A battery pack of 170 kg slides sideways into a vehicle's frame, and this base carries it, 40 a year. From the centre of its underside, with x along the vehicle and y the way it slides, it rests on two low-friction strips 40 mm wide at x = ±300, passes an opening 846 mm long in the frame, and is held down at (±300, ±260) by M10 screws whose threads may be 2 mm out of place; the pack's steel box, 795 × 396 mm, is welded on its middle. Mechanics must be able to pull it by hand and lift it with a crane, where two lifting points may carry everything at twice its weight, 1.7 kN each.

A sheet tray does all of this in one piece: the floor slides, and its turned-up edges stiffen it and give hands and hooks a hold. It is 4 mm S355, laser cut and bent, which welds directly to the steel box.

The tray is 842 mm long, 2 mm short of the opening at each end. Its corners are cut back 26 mm over a length of 60 mm, 46 mm of it a slope, so that it finds its way into the opening. The width of 570 mm brings the screws outside the box, and 15 mm holes take up their error.

The edges are 75 mm high. Each has two 120 × 32 mm slots for gloved hands; at a friction of 0.2 the pull is about 330 N. Four 30 mm eyes near the ends take hooks. Above each eye 16 mm of metal remains, which 1.7 kN shears with only 13 MPa. The floor works harder: from an eye to the box's wall the lever is 85 mm, and these 145 N m, which the stiff edge spreads over about 200 mm of floor, bend it with some 270 MPa. S355 yields at 355 MPa, so it holds with upright slings; leaning ones also pull the edge inward and add to the bending, so the pack must hang from a spreader frame that keeps its slings upright.

The part in OpenSCAD (millimetres):

```openscad
// Battery skid. Its turned-up edges have slots to pull it by and four lifting eyes; its cut corners lead it into the frame's opening.

$fn = 96;
eps = 0.01;

TUBE = 50;
BAY_X = 450;
FLOAT_10 = 15;  // holes under wide washers, which take up the error of weldments and formings, and the growth of plastics
BOTH = [1, -1];

BATTERY_BOLT_X = 300;
RUNNER_NUT_Y = 260;
SKID_T = 4;
SKID_X = BAY_X - TUBE / 2 - 4;
SKID_Y = 285;
SKID_H = 75;
BEND_R = 9;  // outside of the bends
GRIP_Z = 44;  // middle of the slots and lifting eyes

// A trough's filled section, drawn in by inset from the skid's outside.
module trough(inset, top) {
    hull() {
        for (s = BOTH)
            translate([s * (SKID_Y - BEND_R), BEND_R])
                circle(BEND_R - inset);
        translate([-SKID_Y + inset, BEND_R])
            square([2 * (SKID_Y - inset), top - BEND_R]);
    }
}

// The bent sheet, before its corners are cut.
module sheet() {
    rotate([90, 0, 90])
        linear_extrude(2 * (SKID_X + eps), center = true)
            difference() {
                trough(0, SKID_H);
                trough(SKID_T, SKID_H + eps);
            }
}

// The plan with cut corners, open past the turned-up edges.
module plan() {
    half = [
        [SKID_X - 26, SKID_Y + eps],
        [SKID_X - 26, SKID_Y - 14],
        [SKID_X, SKID_Y - 60]
    ];
    polygon([
        for (p = half) p,
        for (k = [2:-1:0]) [half[k][0], -half[k][1]],
        for (p = half) -p,
        for (k = [2:-1:0]) [-half[k][0], half[k][1]]
    ]);
}

module oblong(w, h, r) {
    offset(r = r)
        square([w - 2 * r, h - 2 * r], center = true);
}

difference() {
    intersection() {
        sheet();
        translate([0, 0, -eps])
            linear_extrude(SKID_H + 2 * eps)
                plan();
    }

    // battery bolts
    for (sx = BOTH, sy = BOTH)
        translate([sx * BATTERY_BOLT_X, sy * RUNNER_NUT_Y, -eps])
            cylinder(d = FLOAT_10, h = SKID_T + 2 * eps);

    // lifting eyes and slots, through both turned-up edges
    translate([0, 0, GRIP_Z])
        rotate([90, 0, 0])
            linear_extrude(2 * (SKID_Y + eps), center = true)
                for (s = BOTH) {
                    translate([s * 355, 0])
                        circle(d = 30);
                    translate([s * 160, 0])
                        oblong(120, 32, 15);
                }
}
```
